The case covers the belt drive of a robot's brush and carries the brush's end bearing. From the brush axis on the mounting plate, u runs to the motor, v up, z outward.

- Pulleys: 42 mm over flanges, z 2 to 20, at u 0 and 115.
- At both axes a bearing cup, 30 mm wide, fills z 22 to 30. It has a 10 mm spigot and M3 countersunk screws on a 12 mm radius.
- The case moves 1 mm each way along u to tension the belt. Two 3 mm pins, 3 mm proud at u 5 and 110, v 24.5, guide it.
- M3 screws come through the plate at u 56 and 101, v −24.5, and at u 82 and 101, v 24.5.
- Belt pull: 240 N.
- Room: 45 mm from the plate.
- Wet; trapped water must drain. The case must pull off a tight bearing.
- 400 a year.

The cups' holes, guide slots and screw face must be true to each other, so the case is milled from one block of 6061-T6 in three set-ups. At 400 a year a casting tool isn't worth its cost.

It is a round-ended box 33 mm deep, with 5 mm walls, 4 mm at the tip of the motor end, and a 3 mm face. The cavity is 44 mm wide, 1 mm clear of the pulley flanges on each side, and 1 mm longer at the motor end for the tensioning travel.

Two slots, 5.5 × 3.06 mm, slide on the pins and hold the brush's height. Four M3 threads in the rim clamp the case. At about 1.2 kN each and a friction of 0.15 they hold 720 N, three times the belt pull.

Both axes have a reamed 10 mm hole with four countersinks. Two M4 threads in the face take a puller, and a 3 mm hole at the bottom drains the case.

The model, in OpenSCAD:

```openscad
// Belt case.

$fn = 96;
eps = 0.01;

M3_PITCH = 0.5;  // ISO 261 coarse
M3_CLEAR = 3.4;  // ISO 273 medium
M3_SINK = 6.72;  // countersink for ISO 10642

MOTOR_U = 115;
CASE_R = 27;
CASE_WALL = 5;
CASE_DEPTH = 33;
CASE_FACE = 3;
CASE_RIM = CASE_R - CASE_WALL / 2;
CASE_SCREWS = [[56, -CASE_RIM], [82, CASE_RIM], [101, -CASE_RIM], [101, CASE_RIM]];  // clear of brush, beam and motor
CASE_SHIFT = 1;  // the case slides so far each way with the brush's bearing, to tension the belt
CASE_DOWEL = 3;  // pressed into the drive plate, they guide the case and hold the brush's height
CASE_DOWELS = [[5, CASE_RIM], [110, CASE_RIM]];
CASE_GUIDE = [CASE_DOWEL + 2 * CASE_SHIFT + 0.5, CASE_DOWEL + 0.06, 4];  // a slot in the rim for each: length, width, depth
PULLEY_CUP_R = 12;
PULLEY_BORE = 10;
CASE_PLUG = 4;
CASE_PLUG_US = [24, MOTOR_U - 24];  // threads for a puller that draws the case off the stub; black screws close them

// A slot from the origin along x, length between the centres of its ends.
module slot(length, r) {
    hull() {
        circle(r);
        translate([length, 0]) circle(r);
    }
}

// A blind thread up from the origin, drilled three pitches deeper.
module tapped(m, pitch, depth) {
    r = (m - pitch) / 2;
    drilled = depth + 3 * pitch;
    rotate_extrude()
        polygon([
            [0, -0.5], [m / 2, -0.5], [m / 2, depth],
            [r, depth], [r, drilled], [0, drilled + 0.6 * r]
        ]);
}

// A hole down through the face.
module through(d) {
    translate([0, 0, CASE_DEPTH - CASE_FACE - 0.5])
        cylinder(d = d, h = CASE_FACE + 1);
}

// Clearance hole and countersink down through the face.
module sunk(d, mouth) {
    sink = (mouth - d) / 2;
    translate([0, 0, CASE_DEPTH])
        rotate_extrude()
            polygon([
                [0, -CASE_FACE - 0.5], [d / 2, -CASE_FACE - 0.5], [d / 2, -sink],
                [mouth / 2, 0], [mouth / 2, 0.5], [0, 0.5]
            ]);
}

module rim_drilling() {
    for (p = CASE_SCREWS)
        translate(p) tapped(3, M3_PITCH, 8.5);
    // drain
    translate([0, -CASE_R - 0.5, 6])
        rotate([-90, 0, 0])
            cylinder(d = 3, h = CASE_WALL + 0.7);
}

module face_drilling() {
    for (u = [0, MOTOR_U])
        translate([u, 0, 0]) {
            through(PULLEY_BORE);
            for (a = [0 : 90 : 270])
                rotate([0, 0, a])
                    translate([PULLEY_CUP_R, 0, 0])
                        sunk(M3_CLEAR, M3_SINK);
        }
    for (u = CASE_PLUG_US)
        translate([u, 0, 0]) through(CASE_PLUG);
}

difference() {
    linear_extrude(CASE_DEPTH)
        slot(MOTOR_U, CASE_R, $fn = 192);

    translate([0, 0, -eps])
        linear_extrude(CASE_DEPTH - CASE_FACE + eps)
            slot(MOTOR_U + CASE_SHIFT, CASE_R - CASE_WALL, $fn = 192);

    for (p = CASE_DOWELS)
        translate([p.x - (CASE_GUIDE[0] - CASE_GUIDE[1]) / 2, p.y, -eps])
            linear_extrude(CASE_GUIDE[2] + eps)
                slot(CASE_GUIDE[0] - CASE_GUIDE[1], CASE_GUIDE[1] / 2);

    rim_drilling();
    face_drilling();
}
```
